- Carries a wafer pod (80 N full) on a load port's pins and on conveyors, and earths it.
- Datum: wafer axis, rail underside z 0; y to the door.
- Pins: 12 mm, round-ended, tops at z 11, at (±115, 80), (0, −120). 90° radial grooves, apex z 12.5.
- Conveyor: rail edges x ±194.75.
- Clamp: pulls down 100 N near (0, 50).
- Shell above z 20: 12 mm M6 bosses, ends z 7, at (±62, 112), (±138, 10), (±52, −92), screw heads 14 x 3.5 mm; 4 mm dowels (±150, 25).
- Shell's door frame: from y 136.5 forward, hangs to z 4, and to z 1 from y 162.
- Earthing feet: z 20, at (±142, −74).
- Four purge grommets, 25.6 mm feet at z 2: (±98, −126), (±142, 107); round them the shell's sockets, 29 mm, ends z 4; nozzles need 19 mm.
- 10 mm info plugs: (±55, −138), (±32, −140). Tag 3.85 x 23 mm: (0, −147).
- Card holder: 116 mm wide, above z 5, behind y −158.5. Its tongue, 10 x 2.5 mm, down to z 0.5: y −173.5 to −176.
- Washed, dried at 70 °C. 50,000 yearly.

Charge must reach the pins, so the plate is conductive PC. It is injection moulded and drawn upward, with 3 mm walls.

The middle rises to z 20 as a deck, which gives depth for grooves, cups and ribs while the rails stay flat at z 0. Each groove is a 90° V with its apex at 12.5 mm, so a pin touches two flanks and three pins locate the pod. Ribs under the deck join the clamp's ledge to the grooves.

Screw seats are sunk so that the heads stay above the rails' underside. One dowel gets a round hole and the other a slot, which takes up spacing errors.

Each earthing tongue is 36 x 10 mm, with a 0.5 mm pip that the foot presses down. The strain is 3 × 3 × 0.5 / (2 × 30²) = 0.25 %, low enough to stay sprung. The grommet cups have 19.5 mm openings for the nozzles. Large openings in the deck and small drains let wash water out.

The model, in CadQuery:

```python
"""Base plate."""

from math import atan2, cos, degrees, dist, hypot, radians, sin, tan
import cadquery as cq

DRAFT = 0.7
SLOPE = tan(radians(DRAFT))
PLATE = 3  # wall
RIB = 2.4
PLAY = 0.2
DATUM = -2  # plane of the load port pins' feet, below the rails
UPRIGHTS = [(158, 78, 6), (140, -74, 10)]  # x, y, width
WINDOW_Y = -157.5
RAIL, RAIL_FRONT, DECK_Z, DECK_X, DECK_FRONT, SKIRT = 194.75, 158, 20, 172, 132, 6
DECK_CORNER, DECK_BEND, BASE_REAR = (163, -114), -70, -179
RAIL_BEND, RAIL_RIBS, RAIL_RIB_PITCH = -62, 8, 26
DECK_RIB_Y, CLEAR = (44.5, 38.5, -65), 0.5  # ribs and grooves end clear of the floor
DECK_RIBS = [((13.5, 44), (13.5, -97)), ((44, 45), (44, 128)), ((99, 45), (99, 49))]
DOWEL_X, DOWEL_Y, DOWEL_D, DRAIN_D = 150, 25, 4, 3
PINS, VEE_APEX, VEE_L, VEE_INWARD = [(115, 80), (-115, 80), (0, -120)], DATUM + 14.5, 46, 8
GROOVES = [
    cq.Location((x, y, 0), (0, 0, 1), degrees(atan2(y, x))) * cq.Location((-VEE_INWARD, 0, 0))
    for x, y in PINS
]
BASE_SCREWS, BASE_SEAT = [(s * x, y) for x, y in ((62, 112), (138, 10), (52, -92)) for s in (1, -1)], 7
OPENINGS = [(0, 84, 84, 76), (72, -13, 100, 100), (-72, -13, 100, 100)]  # x, y, width, length
INFO_PADS, PLUG_D, PLUG_L = [(-55, -138), (-32, -140), (32, -140), (55, -138)], 10, 11
TAG_D, TAG_L, TAG_Y, TAG_Z = 3.85, 23, -147, 15
CLAMP_Y, CLAMP_W, CLAMP_L, CLAMP_Z = 46, 24, 14, 4  # ledge for the load port's hold-down clamp
EARTH_X, EARTH_Y, EARTH_W, EARTH_PIP = (112, 148), UPRIGHTS[1][1], 10, 0.5  # sprung tongues under the earthing feet
INLETS, OUTLETS = [(98, -126), (-98, -126)], [(142, 107), (-142, 107)]
GROMMET_Z = 2
CUP_D = 31
NOZZLE_D = 20
CARD_W = 116
CARD_T = 2.5
CARD_BACK = WINDOW_Y - 1
TONGUE_W, TONGUE_Y = 10, -173.5  # the holder's foot stands in a slot of the base
SCREW = (6, 1, 15)
HEAD_D = 14
BOSS_D = 12
LOCK_H = 0.2


def both(points):
    """A half outline and its mirror image, as one loop."""
    return [*points, *[(-x, y) for x, y in reversed(points)]]


def together(shapes):
    """Several shapes on one workplane."""
    return cq.Workplane().newObject(list(shapes))


def rib(plane, outline, t=RIB):
    """A rib with that outline in the plane; it thins by the draft towards the plane's y."""
    low, high = min(y for _, y in outline), max(y for _, y in outline)
    section = both([(t / 2, low), (t / 2 - SLOPE * (high - low), high)])
    wedge = cq.Workplane("ZY", origin=(400, 0, 0)).polyline(section).close().extrude(800)
    part = cq.Workplane(origin=(0, 0, -t)).polyline(outline).close().extrude(2 * t).intersect(wedge)
    return part.val().moved(cq.Location(plane))


def upright(a, b, z, way=1):
    """The upright plane from a towards b, with its origin at height z and its y up (or down)."""
    return cq.Plane((*a, z), (b[0] - a[0], b[1] - a[1], 0), (way * (b[1] - a[1]), way * (a[0] - b[0]), 0))


def peg(plane, d, length, draft=DRAFT):
    """A round boss or core, d across at the plane, thinning along its normal."""
    if not draft:
        return cq.Solid.makeCylinder(d / 2, length, plane.origin, plane.zDir)
    return cq.Solid.makeCone(d / 2, d / 2 - length * tan(radians(draft)), length, plane.origin, plane.zDir)


def pad(plane, w, h, r, length, draft=DRAFT):
    """The same, as a rectangle with round corners."""
    outline = cq.Sketch().rect(w, h).vertices().fillet(r)
    return cq.Workplane(plane).placeSketch(outline).extrude(length, taper=draft).val()


def level(x, y, z, way=1):
    return cq.Plane((x, y, z), (1, 0, 0), (0, 0, way))


def prism(points, length):
    """A bar along x with that section, centred on the origin."""
    return cq.Workplane("YZ", origin=(-length / 2, 0, 0)).polyline(points).close().extrude(length)


def ridge(length):
    """The ridge under a screw's head that locks it."""
    return prism([(-0.6, 0), (0.6, 0), (0, -LOCK_H)], length)


def screw_hole(face, screw=SCREW):
    """A clearance hole, with a star of notches that the head's ridge clicks into."""
    notches = [ridge(HEAD_D - 1).rotate((0, 0, 0), (0, 0, 1), angle).val() for angle in range(0, 180, 45)]
    hole = cq.Workplane(obj=peg(level(0, 0, 0, -1), screw[0] + 0.6, PLATE + 1, 0)).union(together(notches))
    return hole.val().moved(cq.Location(face))


def deck(inset):
    """The raised middle of the base, with a bay at the rear for the card holder."""
    x, y = DECK_CORNER
    sections = []
    for z in (0, DECK_Z - inset):
        lean = inset + z * tan(radians(SKIRT))
        outline = both([(x - lean, y + lean / 2), (DECK_X - lean, DECK_BEND), (DECK_X - lean, DECK_FRONT - lean)])
        sections.append(
            cq.Workplane(origin=(0, 0, z))
            .polyline(outline)
            .threePointArc((0, BASE_REAR + 2 + lean), outline[0])
            .close()
            .val()
        )
    bay = pad(level(0, CARD_BACK - 18, -1), CARD_W + 3 + 2 * inset, 38 + 2 * inset, 1 + inset, DECK_Z + 2, -DRAFT)
    return cq.Workplane(obj=cq.Solid.makeLoft(sections, True)).cut(together([bay]))


(x, y), under, flank = DECK_CORNER, DECK_Z - 1, VEE_APEX - CLEAR
vee = pad(level(0, 0, under, -1), VEE_L + 2 * PLATE, 2 * flank + 2 * PLATE + 8, 4, under - CLEAR)
hollow = (  # above the groove's flanks
    cq.Workplane(obj=pad(level(0, 0, DECK_Z, -1), VEE_L, 2 * flank + 8, 1.5, DECK_Z - CLEAR - PLATE))
    .cut(prism([(-flank - 4, CLEAR), (flank + 4, CLEAR), (0, VEE_APEX + 4)], 2 * VEE_L))
    .union(together(pad(level(0, s * (flank + 2.6), CLEAR + PLATE + 1, -1), VEE_L / 2, 2, 0.9, PLATE + 1) for s in (1, -1)))  # drains
    .val()
)
groove = prism([(-VEE_APEX, 0), (VEE_APEX, 0), (0, VEE_APEX)], VEE_L + 2 * PLATE + 1).val()

# the rails' rear corners: arcs that leave the rails straight to the rear
run_x, run_y = RAIL - (x + 2), RAIL_BEND - (y + 8)
bend_r, half = hypot(run_x, run_y) ** 2 / (2 * run_x), atan2(run_x, run_y)
mid_x, mid_y = RAIL - bend_r * (1 - cos(half)), RAIL_BEND - bend_r * sin(half)
part = (
    cq.Workplane()
    .polyline(both([(RAIL, RAIL_BEND), (RAIL, RAIL_FRONT), (RAIL - 16, RAIL_FRONT), (DECK_X, DECK_FRONT)]))
    .threePointArc((-mid_x, mid_y), (-x - 2, y + 8))
    .lineTo(-x - 0.5, y - 0.5)
    .threePointArc((0, BASE_REAR), (x + 0.5, y - 0.5))
    .lineTo(x + 2, y + 8)
    .threePointArc((mid_x, mid_y), (RAIL, RAIL_BEND))
    .close()
    .extrude(PLATE)
    .union(deck(0))
)
for s in (1, -1):  # ribs on the rails
    part = part.union(together(
        rib(upright((s * (DECK_X - 5), ry), (s * RAIL, ry), 1), [(0, 0), (reach, 0), (reach, 3.5), (0, 10)])
        for ry, reach in ((RAIL_BEND + RAIL_RIB_PITCH * k, 19 if k < 0 else 27) for k in range(-1, RAIL_RIBS))
    ))
    part = part.union(together([
        rib(
            upright((s * (RAIL - 1.5), 0), (s * (RAIL - 1.5), 1), 1),
            [(RAIL_BEND - 2, 0), (RAIL_FRONT - 1, 0), (RAIL_FRONT - 2, 4), (RAIL_BEND, 4)],
        )
    ]))
part = part.cut(deck(PLATE))

across = [((PLATE - DECK_X, ry), (DECK_X - PLATE, ry)) for ry in DECK_RIB_Y]
along = [((s * ax, ay), (s * bx, by)) for s in (1, -1) for (ax, ay), (bx, by) in DECK_RIBS]
part = part.union(together(  # they carry the clamp's pull to the three grooves
    rib(
        upright(a, b, under, -1),
        [(0, 0), (dist(a, b), 0), (dist(a, b), under - CLEAR - 0.5), (0, under - CLEAR - 0.5)],
        PLATE,
    )
    for a, b in across + along
))
part = (
    part.union(together(vee.moved(place) for place in GROOVES))
    .union(together(peg(level(*at, under, -1), BOSS_D + 7, under - BASE_SEAT + PLATE) for at in BASE_SCREWS))
    .union(together(peg(level(*at, under, -1), PLUG_D + 5, under - 2) for at in INFO_PADS))
    .union(together(peg(level(*at, under, -1), CUP_D + 4, under) for at in INLETS + OUTLETS))
    .union(together([pad(level(0, TAG_Y, under, -1), TAG_L + 5, TAG_D + 5, 2, under - TAG_Z + 2)]))
)

part = part.cut(together(tool.moved(place) for place in GROOVES for tool in (hollow, groove)))
part = part.cut(together(
    tool
    for at in BASE_SCREWS
    for tool in (
        peg(level(*at, DECK_Z, -1), BOSS_D + 1.5, DECK_Z - BASE_SEAT),
        screw_hole(level(*at, BASE_SEAT - PLATE, -1)),
    )
))
part = part.cut(together(
    tool
    for at in INFO_PADS
    for tool in (
        peg(level(*at, 2), PLUG_D, PLUG_L),
        peg(level(*at, 2 + PLUG_L), PLUG_D + 1.4, DECK_Z, -DRAFT),
    )
))
part = part.cut(together(pad(level(*at, 2), PLUG_D + 6, 4, 0.5, 1.5) for at in INFO_PADS))  # a blade gets under the plug's head
part = part.cut(together(
    peg(level(*at, DECK_Z, -1), d, depth)
    for at in INLETS + OUTLETS
    for d, depth in ((CUP_D, DECK_Z - GROMMET_Z), (NOZZLE_D, DECK_Z))
))
part = (
    part.cut(together([pad(level(0, TAG_Y, DECK_Z, -1), TAG_L + 0.6, TAG_D + 0.5, 0.5, DECK_Z - TAG_Z)]))
    .cut(together([peg(level(0, TAG_Y, TAG_Z + 1, -1), DRAIN_D, 5)]))
    .cut(together([pad(level(0, TONGUE_Y - CARD_T / 2, PLATE, -1), TONGUE_W + 1, CARD_T + 2 * PLAY, 0.5, PLATE)]))
)

part = part.cut(together(pad(level(ox, oy, DECK_Z, -1), w, length, 18, PLATE, 0) for ox, oy, w, length in OPENINGS))
# a hole and a slot locate the shell
part = part.cut(together([peg(level(-DOWEL_X, DOWEL_Y, DECK_Z, -1), DOWEL_D + 0.2, PLATE, 0)]))
part = part.cut(
    cq.Workplane(origin=(DOWEL_X, DOWEL_Y, DECK_Z)).slot2D(2 + DOWEL_D + 0.2, DOWEL_D + 0.2).extrude(-PLATE)
)
root, end = EARTH_X
top = cq.Workplane(origin=(0, 0, DECK_Z))
for s in (1, -1):
    tongue = top.center(s * (root + end) / 2, EARTH_Y).rect(end - root, EARTH_W).extrude(-PLATE, combine=False)
    gap = top.center(s * (root + end + 2) / 2, EARTH_Y).rect(end + 2 - root, EARTH_W + 4).extrude(-PLATE, combine=False)
    part = part.cut(gap.cut(tongue))

part = (
    part.union(together(peg(level(s * (end - 6), EARTH_Y, DECK_Z), 8, EARTH_PIP, 45) for s in (1, -1)))  # drawn free: an earthing foot presses each tongue down
    .union(together([peg(level(0, 0, DECK_Z), 8, EARTH_PIP, 45)]))  # land for the sprue
    .union(together([pad(level(0, CLAMP_Y + (CLAMP_L - PLATE) / 2, DECK_Z, -1), CLAMP_W + 2 * PLATE, CLAMP_L + PLATE, 1, DECK_Z - CLAMP_Z)]))
    .cut(together([pad(level(0, CLAMP_Y + CLAMP_L, CLAMP_Z + PLATE), CLAMP_W, 2 * CLAMP_L, 2, DECK_Z, -DRAFT)]))
)

result = part
```
